- Closes the top of a rat's cab and latches its sliding rear door; 5 a year.
- Datum: cab's centre, top of the walls; y rearward, z up, mm.
- Side walls: 1.5 thick, outer faces at x ±78.2, with holes for 2.2 screws at y ±82, z -9. The front wall's outer face is at y -97.2.
- Door: 1.5 thick, 149.8 wide, in the plane y 94.15. It rises straight up through this part, and can be lifted right out.
- Door guides on the walls fill y 91.1 to 97.2, 6 deep, up to z 0.
- The door has two windows on its centre line, 9.2 wide and 7 high. Their lower edges are at z -11.6 when it is shut and when it is 104 up. It must hold in both places, release with one hand, and push shut without touching the latch.
- A palm may press the middle with 100 N.

A lid with a skirt, screw blocks and a latch in one piece is a print: PETG, 162 x 214 x 16.5 mm with its fin, laid on its flat top.

The 2 mm top rests on the walls, and the skirt outside and blocks inside hold them upright. The palm load goes straight into the walls, but the top will dish, so this needs a test.

The latch costs no extra piece. The door's 2.1 mm slot already parts the rear skirt from the top, which leaves a leaf 3 mm thick, fast at both corners over 132 mm. A fin pulls it back, and 1.5 mm frees the door. Its stiffness lies between 1.6 and 6.2 N/mm, depending on how firmly the corners hold, so the pull is 2 to 9 N.

The barb is square below, so the door cannot be lifted, and ramped above, so it can be pushed down. A pad on the cross rib backs the door against it.

The model, in build123d:

```python
"""Roof, right way up. z 0 is the skirt's lower edge, 14.5 below the top of the walls; the result is turned so that x runs rearward."""

from build123d import *

st22_head = 4.8
st22_pilot = 1.9
lead_in = 0.4
cab_w, cab_len, cab_corner, rim_t = 162, 200, 1.5, 2.5
roof_top, roof_h = 234, 16.5
roof_t = 2
rib_t = 2.5
slot_play = 0.3
inner_x, inner_y = cab_w / 2 - rim_t, cab_len / 2 - rim_t
wall_t = 1.5
wall_x = inner_x - slot_play
wall_rear = inner_y - slot_play
roof_screw_y, roof_screw_z = 82, 223
block_w = 8
block_deep = 9
door_t = 1.5
guide_w = 6.1
guide_web = 1.5
guide_y = wall_rear - guide_w / 2
door_w, door_y, door_slot = 2 * (wall_x - wall_t - guide_web - slot_play), guide_y + door_t / 2, door_t + 2 * slot_play
latch_len = 140
latch_root = 66
latch_t = 3
fin_len = 14
fin_bead = 5
barb_w = 8
barb_h = 9
barb_z = 221
ON = (Align.CENTER, Align.CENTER, Align.MIN)

block_x, under, rib_y = wall_x - wall_t, roof_h - roof_t, wall_rear - guide_w - slot_play
screw_z = roof_screw_z - roof_top + roof_h
with BuildPart() as roof:
    with BuildSketch():
        RectangleRounded(cab_w, cab_len, cab_corner)
    extrude(amount=roof_h)
    Box(2 * inner_x, 2 * inner_y, under, align=ON, mode=Mode.SUBTRACT)
    chamfer(roof.edges().group_by(Axis.Z)[-1] + roof.edges().group_by(Axis.Z)[0], lead_in)
    # Screw blocks, a rib from wall to wall ahead of the door, and a pad on it that backs the door against the latch
    with BuildSketch(Plane.XY.offset(under)):
        with GridLocations(2 * block_x - block_deep, 2 * roof_screw_y, 2, 2):
            Rectangle(block_deep, block_w)
        with Locations((0, rib_y)):
            Rectangle(2 * block_x, rib_t, align=(Align.CENTER, Align.MAX))
            Rectangle(2 * barb_w, door_y - door_t - slot_play - rib_y, align=(Align.CENTER, Align.MIN))
    extrude(amount=1 - under)
    chamfer(roof.edges().filter_by_position(Axis.Z, 0.99, 1.01), lead_in)
    # The door's slot, with a lead-in
    with BuildSketch(Plane.YZ):
        with Locations((guide_y, under)):
            Rectangle(door_slot, roof_t, align=(Align.CENTER, Align.MIN))
        with Locations((guide_y, roof_h)):
            Trapezoid(door_slot + 1.6, 0.8, 45, align=(Align.CENTER, Align.MIN), rotation=180)
    extrude(amount=door_w / 2 + slot_play, both=True, mode=Mode.SUBTRACT)
    # The latch: the slot's rear lip runs out into a plain leaf, with a fin to pull and a barb that is ramped above and square below
    with BuildSketch():
        Polygon((-door_w / 2, guide_y), (door_w / 2, guide_y), (latch_root, cab_len / 2 - latch_t), (-latch_root, cab_len / 2 - latch_t), align=None)
    extrude(amount=roof_h, mode=Mode.SUBTRACT)
    with BuildSketch():
        with Locations((0, cab_len / 2 - latch_t)):
            Rectangle(latch_len, latch_t - lead_in, align=(Align.CENTER, Align.MIN))
        with Locations((0, inner_y + rim_t / 2)):
            Rectangle(rim_t, fin_len, align=(Align.CENTER, Align.MIN))
        with Locations((0, cab_len / 2 + fin_len - fin_bead / 2)):
            Circle(fin_bead / 2)
    extrude(amount=roof_h)
    with BuildSketch(Plane.YZ):
        with Locations((inner_y, barb_z - roof_top + roof_h)):
            Polygon((0, 0), (0, barb_h), (door_y - door_t - inner_y, 1), (door_y - door_t - inner_y, 0), align=None)
    extrude(amount=barb_w / 2, both=True)
    for side in (1, -1):
        for d, depth in ((st22_head, rim_t), (st22_pilot, cab_w / 2 - block_x + block_deep)):
            with BuildSketch(Plane.YZ.offset(side * cab_w / 2)):
                with Locations((0, screw_z)), GridLocations(2 * roof_screw_y, 0, 2, 1):
                    Circle(d / 2)
            extrude(amount=-side * depth, mode=Mode.SUBTRACT)
# Its own x runs rearward, along the printer's bed
with BuildPart() as lengthwise:
    add(roof.part, rotation=(0, 0, -90))

result = lengthwise.part
```
